Design the hub that carries an optical encoder's glass disc and a small ring magnet on the end of a motor shaft turning at up to 7000 rpm. The datum is the rear face of the shaft bearing's inner ring, which is 12 mm inside and 17.1 mm outside. From it a 7.99 mm shaft stub projects 4.7 mm, with an M4 thread in its end.

The hub is fitted through a 21 mm opening, whose surround ends 4.2 mm behind the datum. The disc is 28 mm outside, 12 mm inside and 1 mm thick; its rear face must lie at 6.9 mm, and it is shifted sideways to run true before it is glued. The magnet is 12 × 8 × 1.5 mm and must stay clear of a circuit board at 9.3 mm. That board has a 9 mm hole on the axis. The space reaches about 100 °C, and 100,000 hubs are needed a year.

Everything here is round and has to run true, so the hub is turned from 6061-T6 bar, and the disc's seat is cut with the nose held in a collet.

The 16 mm nose passes the 21 mm opening and bears on the bearing's inner ring. The 8 mm bore is 5.1 mm deep, 0.4 mm more than the stub is long. One M4 screw through a 4.5 mm hole therefore clamps the hub against the ring and not against the stub's end.

The glass lies on a 26 mm flange, 0.9 mm thick, at 5.9 mm from the bearing, which puts its rear face at 6.9 mm. The flange starts at 5 mm, 0.8 mm behind the opening's surround. The disc's pilot is 11.7 mm in a 12 mm hole, which leaves 0.15 mm a side to shift it by. The magnet sits on its own step, 0.2 mm above the glass, round a 7.95 mm pilot. It ends at 8.6 mm, 0.7 mm short of the board.

The model, in CadQuery:

```python
"""Encoder hub. z runs along the shaft to the rear; the rear face of the bearing's inner ring, the datum, is at z = 103.5."""

import cadquery as cq

REAR_BEARING = (12, 28, 8, 17.1)
REAR_BEARING_Z = 95.5
REAR_SHOULDER_Z = REAR_BEARING_Z + REAR_BEARING[2]
NOSE_D, DISC_SEAT_D, DISC_SEAT_T, DISC_Z = 16, 26, 0.9, 109.4
STUB_BORE, STUB_BORE_Z, CLEAR_M4 = 8, 108.6, 4.5
DISC_PILOT_D, DISC_PILOT_H = 11.7, 1.2  # within this play the disc is set true by its track
MAGNET_PILOT_D = 7.95
MAGNET_PILOT_H = 0.8
TURN_MAGNET_Z = DISC_Z + DISC_PILOT_H
HUB_SCREW_Z = TURN_MAGNET_Z + MAGNET_PILOT_H


def hub_pilots():
    """The encoder hub's rear: the magnet's pilot and the disc's, as (radius, z)."""
    magnet, disc = MAGNET_PILOT_D / 2, DISC_PILOT_D / 2
    return [(magnet - 0.3, HUB_SCREW_Z), (magnet, HUB_SCREW_Z - 0.3), (magnet, TURN_MAGNET_Z), (disc - 0.3, TURN_MAGNET_Z), (disc, TURN_MAGNET_Z - 0.3), (disc, DISC_Z)]


seat_z = DISC_Z - DISC_SEAT_T
hub = (
    cq.Workplane("XZ")
    .polyline([
        (STUB_BORE / 2 + 0.3, REAR_SHOULDER_Z), (NOSE_D / 2 - 0.3, REAR_SHOULDER_Z), (NOSE_D / 2, REAR_SHOULDER_Z + 0.3), (NOSE_D / 2, seat_z), (DISC_SEAT_D / 2, seat_z),
        (DISC_SEAT_D / 2, DISC_Z), *hub_pilots()[::-1], (CLEAR_M4 / 2, HUB_SCREW_Z),
        (CLEAR_M4 / 2, STUB_BORE_Z), (STUB_BORE / 2, STUB_BORE_Z), (STUB_BORE / 2, REAR_SHOULDER_Z + 0.3)])
    .close()
    .revolve(360, (0, 0, 0), (0, 1, 0))
)

result = hub
```
